Heads of a laboratory mixer are changed by hand, without tools, and this piece holds them. Each head has a 30 mm square foot with R3 corners, 2.5 mm thick, on a round 29.8 mm stem; the foot drops in, turns 45° anticlockwise and must then stay, its top 3 mm above the base and the head's underside at 7 mm, while rubber pushes it upward. The piece stands on a flat plate, 44 mm square with cut corners, through which 2.5 mm thread-forming screws come up at (18.6,8) and the three places a quarter turn on. A hand on a head's edge can lift one corner of the foot with about 106 N, and spills must drain out.

The foot has to slide and snap many times without grease, which suits acetal. It is moulded as a frame that stands on its plate everywhere but at four sprung fingers.

The opening is 30.6 mm square. Turned by 45°, the foot's corners reach 20 mm from the centre and lie under four lips, each 3.6 mm thick. The inner edge of each lip is bevelled by about 1.1 mm, so the corners are drawn down as they turn in. The end of each window is the stop.

Beside every lip a finger about 1.5 mm thick carries a rounded detent that the corner pushes out by 0.7 mm. At 11 mm from the root that strains the finger by 3 x 1.55 x 0.7/(2 x 11.15²) = 1.3%. The slits that free the fingers also drain the frame. Pilot holes and hollows open downward, so they hold no liquid and the core forms them. The lips' strength under 106 N is to be tested.

The part in CadQuery (millimetres):

```python
"""Mount. A frame that stands on the mount plate all round; spills leave it through the slits of the four detent fingers."""

import math
import cadquery as cq

SQUARE = 30
TIP_R = 20
PLAY = 0.3
MOUNT = 44
MOUNT_H = 6.6
LIP_Z = 3
MOUNT_HOLES = [(18.6, 8), (-8, 18.6), (-18.6, -8), (8, -18.6)]
FINGER_Y, FINGER_Z, NUB_R, NUB_AT = -13.8, (0.3, 6), 1.4, (20.5, -2.65)
DRAFT = math.tan(math.radians(0.6))  # widening of the openings per mm of height


def all_round(part):
    """The part on each of the four sides."""
    pair = part.union(part.rotate((0, 0, 0), (0, 0, 1), 180))
    return pair.union(pair.rotate((0, 0, 0), (0, 0, 1), 90))


def lock_windows():
    """The room under each lip: a ramp draws the foot down, the detent stands in its outer side, and its slanted end is the stop."""
    inner, outer, flank = SQUARE / 2 + PLAY - 0.2, TIP_R + 0.4, SQUARE / math.sqrt(2) + 0.05
    grow = LIP_Z * DRAFT

    def section(g):
        left, right, low, slant = inner - g, outer + g, FINGER_Y - g, flank + g * math.sqrt(2)
        return [(left, slant - left), (left, low), (right, low), (right, slant - right)]

    nub = (
        cq.Workplane("XY", origin=(*NUB_AT, 0))
        .circle(NUB_R - grow)
        .workplane(offset=LIP_Z)
        .circle(NUB_R)
        .loft()
    )
    ramp = (
        cq.Workplane("XZ")
        .polyline([(inner, LIP_Z), (inner + 2, LIP_Z), (inner, LIP_Z + 1.2)])
        .close()
        .extrude(-FINGER_Y)
    )
    # keeps the finger off the mount plate
    slit = cq.Workplane("XY").box(5, -FINGER_Y, FINGER_Z[0], centered=False).translate((TIP_R - 1.2, FINGER_Y, 0))
    window = (
        cq.Workplane("XY")
        .polyline(section(grow))
        .close()
        .workplane(offset=LIP_Z)
        .polyline(section(0))
        .close()
        .loft()
        .cut(nub)
        .union(ramp)
        .union(slit)
    )
    return all_round(window)


def mount_outline():
    return cq.Sketch().rect(MOUNT, MOUNT).vertices().chamfer(5.5).reset().vertices().fillet(2).reset()


def mount_cores():
    """Pilot holes and the hollows in the corners, all open downward."""
    pilots = cq.Workplane("XY").pushPoints(MOUNT_HOLES).circle(1).extrude(MOUNT_H - 1, taper=0.5)
    hollows = (
        cq.Workplane("XY")
        .pushPoints([(MOUNT / 2 - 3.4, 13), (MOUNT / 2 - 4.7, MOUNT / 2 - 4.7)])
        .circle(1.4)
        .extrude(MOUNT_H - 1, taper=0.5)
    )
    return pilots.union(all_round(hollows))


def square_opening():
    side, grow = SQUARE + 2 * PLAY, MOUNT_H * DRAFT
    bottom = cq.Sketch().rect(side, side).vertices().fillet(1).reset()
    top = cq.Sketch().rect(side + 2 * grow, side + 2 * grow).vertices().fillet(1 + grow).reset()
    return cq.Workplane("XY").placeSketch(bottom, top.moved(cq.Location(cq.Vector(0, 0, MOUNT_H)))).loft()


mount = (
    cq.Workplane("XY")
    .placeSketch(mount_outline())
    .extrude(MOUNT_H, taper=0.6)
    .cut(square_opening())
    .cut(lock_windows())
    .cut(mount_cores())
)
for z, x, y, wide in ((LIP_Z, TIP_R - 1.2, FINGER_Y, 1.6), (FINGER_Z[1], TIP_R, FINGER_Y, 3), (FINGER_Z[0], TIP_R, -1.1, 3)):  # beside, over and at the tip of each finger
    gap = (
        cq.Workplane("XY", origin=(x + wide / 2, y / 2, z))
        .rect(wide, -y)
        .workplane(offset=MOUNT_H)
        .rect(wide + 2 * MOUNT_H * DRAFT, -y + 2 * MOUNT_H * DRAFT)
        .loft()
    )
    mount = mount.cut(all_round(gap))

result = mount
```
